- Housing of a small air gripper; carries everything, holds 8 bar. 1,500 a year, at most 18 mm thick.
- Datum: underside, midway between the jaw pivots; x across, y rearward, z up.
- Jaws: 3×16 mm dowels at x ±10.5, y 0. Roots 8.85 thick, centred on z 8; levers reach y 19.3 and swing out past the sides. Shut jaws land at x ±7.2, forward of y −5.
- Jaw teeth, 6 thick, mesh across the middle between y −3.2 and 1.75.
- Opening spring: 4 mm diameter, along x at y −5.5, z 8.
- Two opposed pistons along x at y 16, z 8: 10 mm seals, 11.85 mm collars that stop at x ±8.8 and travel 4.5 mm outward.
- Stem on top at x 0, y 6: M6×0.75, 8.5 long, supplies air; 6×1 O-ring under its hexagon.
- M5 plug available.
- A 4 mm round switch lies parallel to the pistons, within 12 mm of their axis.

The pistons set the thickness. A 10 mm bore in 16 mm leaves 3 mm above and below, inside the 18 mm allowed.

I mill it from 6061-T6 flat bar and anodise it. A casting would need all these bores machined anyway.

- One bore runs through between the side pockets. A 12 mm guide continues it to each side, so the collars stay carried over the full stroke.
- The jaw slots are 9 mm high, which gives the roots 0.15 mm of play and leaves 3.5 mm cheeks for the pins.
- The web between the jaws has a window from y −4 to 2.2 for the teeth. The stem's thread starts 0.8 mm behind it.
- A 2 mm airway runs from the rear port across the bore to the stem's port. The plug closes the rear end.
- The rear port sits at z 9, 1 mm above the airway, which leaves 1.85 mm of metal over the switch slot.
- That slot is 4.3 mm round with a 2.95 mm mouth, so the switch slides in from the side and can't drop out.

The model, in FreeCAD:

```python
"""Body."""

from math import radians, tan
import FreeCAD as App
import Part
from FreeCAD import Vector

EDGE, BREAK = 0.3, 0.15  # chamfer on edges and lead-ins; on an edge that is only broken
WIDTH, THICK = 31, 16
MID = THICK / 2
FRONT, REAR = -11, 30
FRONT_R, REAR_R = 12.5, 10.5
STEP_Y, STEP_DEPTH, STEP_CHAMFER, STEP_R = -4.8, 2, 1.5, 0.3  # both faces step down to the lips
SLOT = 9  # between the cheeks
WEB_X, WEB_Y = 7.2, -8.5  # the closed wall between the jaws
WINDOW_FRONT, WINDOW_REAR = -4, 2.2  # through the web, for the jaws' teeth
ROOT_POCKET_END = 8
LEVER_POCKET_X, LEVER_POCKET_END, POCKET_R = 8.8, 23, 2.7  # depth and corner radius
PIVOT_X = 10.5
PIN_HOLE = 2.99  # before anodising, which closes it to 2.97
SENSOR_Y, SENSOR_Z, SENSOR_D, SENSOR_MOUTH = 25.5, 2.5, 4.3, 2.95  # C-slot in which a 4 mm round cylinder switch slides
BORE_D, BORE_Y = 10, 16  # one H7 bore from pocket to pocket, anodised and greased
BORE_LEAD, BORE_LEAD_ANGLE = 0.3, 30  # closes the seal's lip as the piston goes in
GUIDE_D = 12  # bored into both cheeks, out to the side: it carries the piston's collar over the whole stroke
AIRWAY_D = 2  # straight from the end port's floor, across the bore, to under the stem
PORT_D = 5
PORT_DRILL = 4.2
END_PORT_Z = 9  # the airway is drilled through this port; it stays plugged, and is no inlet
END_PORT_THREAD, END_PORT_DEPTH = 6.4, 7.6
STEM_Y = 6
SPIGOT_D = 6
SPIGOT_DRILL = 5.25
STEM_PORT_THREAD, STEM_PORT_DEPTH = 10, 11.5
GLAND_D, GLAND_DEPTH = 8.2, 0.75  # counterbore for the stem's O-ring
DRILL_POINT = 140
SPRING_Y, SPRING_HOLE = -5.5, 4.3  # through the web
TOL = 0.001


def drill_tip(diameter):
    return diameter / 2 / tan(radians(DRILL_POINT / 2))


BORE_LEAD_DEPTH = BORE_LEAD / tan(radians(BORE_LEAD_ANGLE))


def tapped_port(diameter, drill, thread, depth, lead=EDGE, sunk=0, flat=False):
    """The room of a blind tapped port, from its mouth at z = 0 downward; its lead-in lies sunk below the mouth."""
    r, core = diameter / 2, drill / 2
    points = [(0, -sunk), (0, -depth - (0 if flat else drill_tip(drill))), (core, -depth), (core, -thread), (r, -thread),
              (r, -sunk - lead), (r + lead, -sunk), (0, -sunk)]
    profile = Part.Face(Part.makePolygon([Vector(x, 0, z) for x, z in points]))
    return profile.revolve(Vector(0, 0, 0), Vector(0, 0, 1), 360)


def body_blank(z, height):
    """The body's outline as a plate from z upward, chamfered along both faces."""
    blank = Part.makeBox(WIDTH, REAR - FRONT, height, Vector(-WIDTH / 2, FRONT, z))
    for y, r in ((FRONT, FRONT_R), (REAR, REAR_R)):
        corners = [e for e in blank.Edges if e.BoundBox.ZLength > height / 2 and abs(e.CenterOfMass.y - y) < TOL]
        blank = blank.makeFillet(r, corners)
    return blank.makeChamfer(EDGE, [e for e in blank.Edges if e.BoundBox.ZLength < height / 2])


def rounded_bar(x, length, end, width, height, r):
    """A bar along x from x upward, at mid thickness, with rounded corners; its rear side lies at y = end."""
    bar = Part.makeBox(length, width, height, Vector(x, end - width, MID - height / 2))
    return bar.makeFillet(r, [e for e in bar.Edges if e.BoundBox.XLength > length / 2])


def prism_across(points):
    """A prism across the whole body from (y, z) points."""
    corners = [Vector(-WIDTH, y, z) for y, z in points]
    return Part.Face(Part.makePolygon(corners + corners[:1])).extrude(Vector(2 * WIDTH, 0, 0))


end_port = tapped_port(PORT_D, PORT_DRILL, END_PORT_THREAD, END_PORT_DEPTH, flat=True)
stem_port = tapped_port(SPIGOT_D, SPIGOT_DRILL, STEM_PORT_THREAD, STEM_PORT_DEPTH, BREAK, GLAND_DEPTH, flat=True)
lips = body_blank(STEP_DEPTH, THICK - 2 * STEP_DEPTH)
body = body_blank(0, THICK)

# Both faces step down to the lips
half = [(FRONT, 0), (STEP_Y + STEP_CHAMFER, 0), (STEP_Y, STEP_CHAMFER), (STEP_Y, STEP_DEPTH), (STEP_Y - 2 * STEP_R, STEP_DEPTH)]
step = prism_across(half + [(y, THICK - z) for y, z in reversed(half)])
step = step.makeFillet(STEP_R, [e for e in step.Edges
                                if e.BoundBox.XLength > WIDTH
                                and abs(e.CenterOfMass.y - STEP_Y) < TOL
                                and abs(e.CenterOfMass.z - MID) < MID - STEP_DEPTH + TOL])
body = body.cut(step).fuse(lips).removeSplitter()
body = body.cut(Part.makeBox(WIDTH, WEB_Y - FRONT, SLOT, Vector(-WIDTH / 2, FRONT, MID - SLOT / 2)))

# On each side: pockets for the jaw's root and lever, the piston's guide, and the lead-ins
for side in (1, -1):
    outward, inward = Vector(side, 0, 0), Vector(-side, 0, 0)
    for floor, end in ((WEB_X, ROOT_POCKET_END), (LEVER_POCKET_X, LEVER_POCKET_END)):
        x = min(side * floor, side * (floor + WIDTH))
        body = body.cut(rounded_bar(x, WIDTH, end, end - FRONT + POCKET_R, SLOT, POCKET_R))
    floor = WIDTH / 2 - 2 * EDGE
    x = min(side * floor, side * (floor + WIDTH))
    lead_in = rounded_bar(x, WIDTH, LEVER_POCKET_END + EDGE, REAR - FRONT, SLOT + 2 * EDGE, POCKET_R + EDGE)
    lead_in = lead_in.makeChamfer(2 * EDGE, [e for e in lead_in.Edges if abs(e.CenterOfMass.x - side * floor) < TOL])
    body = body.cut(lead_in)
    guide_floor = Vector(side * LEVER_POCKET_X, BORE_Y, MID)
    body = body.cut(Part.makeCylinder(GUIDE_D / 2, WIDTH / 2, guide_floor, outward))
    body = body.cut(Part.makeCone(BORE_D / 2 + BORE_LEAD, BORE_D / 2, BORE_LEAD_DEPTH, guide_floor, inward))
    body = body.cut(Part.makeCone(GUIDE_D / 2 + EDGE, GUIDE_D / 2, EDGE, Vector(side * WIDTH / 2, BORE_Y, MID), inward))
    body = body.cut(Part.makeCone(SPRING_HOLE / 2 + EDGE, SPRING_HOLE / 2, EDGE, Vector(side * WEB_X, SPRING_Y, MID), inward))

# Across the body: cylinder, spring guide, sensor slot, window
for y, z, d in ((BORE_Y, MID, BORE_D), (SPRING_Y, MID, SPRING_HOLE), (SENSOR_Y, SENSOR_Z, SENSOR_D)):
    body = body.cut(Part.makeCylinder(d / 2, 2 * WIDTH, Vector(-WIDTH, y, z), Vector(1, 0, 0)))
mouth = [(-SENSOR_MOUTH / 2 - EDGE, 0), (SENSOR_MOUTH / 2 + EDGE, 0), (SENSOR_MOUTH / 2, EDGE), (SENSOR_MOUTH / 2, SENSOR_Z),
         (-SENSOR_MOUTH / 2, SENSOR_Z), (-SENSOR_MOUTH / 2, EDGE)]
body = body.cut(prism_across([(SENSOR_Y + y, z) for y, z in mouth]))
body = body.cut(rounded_bar(-WIDTH, 2 * WIDTH, WINDOW_REAR, WINDOW_REAR - WINDOW_FRONT, SLOT, POCKET_R))

# Pin holes, in line through both cheeks
for side in (1, -1):
    body = body.cut(Part.makeCylinder(PIN_HOLE / 2, THICK, Vector(side * PIVOT_X, 0, 0)))
    for z, way, lead in ((THICK, 1, EDGE), (0, -1, BREAK)):
        body = body.cut(Part.makeCone(PIN_HOLE / 2 + lead, PIN_HOLE / 2, lead, Vector(side * PIVOT_X, 0, z), Vector(0, 0, -way)))

# Ports, and the airway that joins them
stem = Vector(0, STEM_Y, THICK)
body = body.cut(Part.makeCylinder(GLAND_D / 2, GLAND_DEPTH, stem, Vector(0, 0, -1)))
body = body.cut(Part.makeCone(GLAND_D / 2 + BREAK, GLAND_D / 2, BREAK, stem, Vector(0, 0, -1)))
body = body.cut(stem_port.translated(stem))
end_port.Placement = App.Placement(Vector(0, REAR, END_PORT_Z), App.Rotation(Vector(1, 0, 0), -90))
body = body.cut(end_port)
body = body.cut(Part.makeCylinder(AIRWAY_D / 2, REAR - STEM_Y - AIRWAY_D, Vector(0, REAR, MID), Vector(0, -1, 0)))

result = body.removeSplitter()
Part.show(result)
```
